On the 12 V side of a server power supply, the board's copper alone cannot carry the full 100 A, so three identical conductors bridge the busiest stretches; the worst-placed one takes 60 A without a break. Each solders into two slots in the 1.6 mm board, 8.5 x 1.8 mm, in line and with their centres 17 mm apart. Parts stand close on both sides, but there is about 28 mm of free height, and fan air at 35 °C flows along the conductor. That makes 150,000 a year.

Board area is scarce and height is not, so the conductor stands on edge: a flat copper blank, 1.5 mm thick, 26 long and 14 high. It needs no bend, and a compound die cuts it in one stroke.

Its section of 21 mm² carries 60 A at 2.9 A/mm². Over the 17 mm between the legs that is about 14 µΩ, and only 0.05 W of heat.

Each leg is 7 mm wide, 10.5 mm² in section, and fits its slot with 0.3 mm across the thickness. The legs are 3 mm long, so 1.4 mm shows under the board for the solder, and the bar's lower edge rests on the board and sets the height.

The top corners and the legs' ends are rounded by 0.8 mm. Tumbling takes off the burr, and 5 µm of tin keeps the copper solderable.

The model, in CadQuery:

```python
"""Bus bar."""

import cadquery as cq

LEAD_L = 3
BAR_LEGS, BAR_LEG, BAR_L, BAR_H = [(0, -8.5), (0, 8.5)], (1.5, 7), 26, 14

legs = cq.Workplane("XY").pushPoints(BAR_LEGS).rect(*BAR_LEG).extrude(-LEAD_L)

bar = (
    cq.Workplane("XY")
    .rect(BAR_LEG[0], BAR_L)
    .extrude(BAR_H)
    .union(legs)
    .edges("|X and (>Z or <Z)")
    .fillet(0.8)
)

result = bar
```
